- Horizontal arm of a tablet stand that hangs on a serving robot.
- Datum: the vertical axis of a round aluminium drum, 133 mm across, from which this part sticks out squarely.
- An upright aluminium post, 45 mm across, stands on it, 288 mm from the datum. A flat cap closes its outer end at 316 mm.
- Two holes let air out during welding: 5 mm through the drum's wall, on this part's axis, and 6 mm through the post's top cap.
- Guests lean on the post: 150 N straight down.
- Everything is in view, polished and wiped with wet cloths. The joints must be smooth, closed and without screws.
- The tablet's cable is taped along the back.
- At most 4,000 a year, ordered in small lots.

Smooth, closed joints without screws, in small lots, mean welding, so the part is a length of 6063-T6 tube, sawn, coped and polished after welding.

It is 50 mm across, a little more than the 45 mm post, so that the post's coped foot lands wholly on it. The wall is 2 mm. At the drum the guest's load makes 150 × (288 − 66.5) = 33 N m, and 33,200 / 3,480 = 9.5 MPa. That is low enough for metal softened by the weld.

The inner end is coped to the drum's 66.5 mm radius, so the weld has an even gap all round. The outer end is cut square at 316 mm, 5.5 mm beyond the post, which leaves room for both welds.

Under the post a 6 mm hole joins the two hollows. It gives hot air another way out while the last welds are closed.

CAD program (CadQuery, mm):

```python
"""Side tube. Along X, coped to the drum, whose axis is Z."""

import cadquery as cq

DRUM_R = 66.5
SIDE_R = 25
SIDE_END = 316
BRACKET_WALL = 2
POST_AT = 288

drum = (
    cq.Workplane("XY")
    .circle(DRUM_R)
    .extrude(2 * SIDE_R, both=True)
    .rotate((0, 0, 0), (0, 0, 1), 180)
)

# vents the post
vent = (
    cq.Workplane("XY", origin=(POST_AT, 0, SIDE_R))
    .circle(3)
    .extrude(-2 * BRACKET_WALL)
)

tube = (
    cq.Workplane("YZ")
    .circle(SIDE_R)
    .circle(SIDE_R - BRACKET_WALL)
    .extrude(SIDE_END)
    .cut(drum)
    .cut(vent)
)

result = tube
```
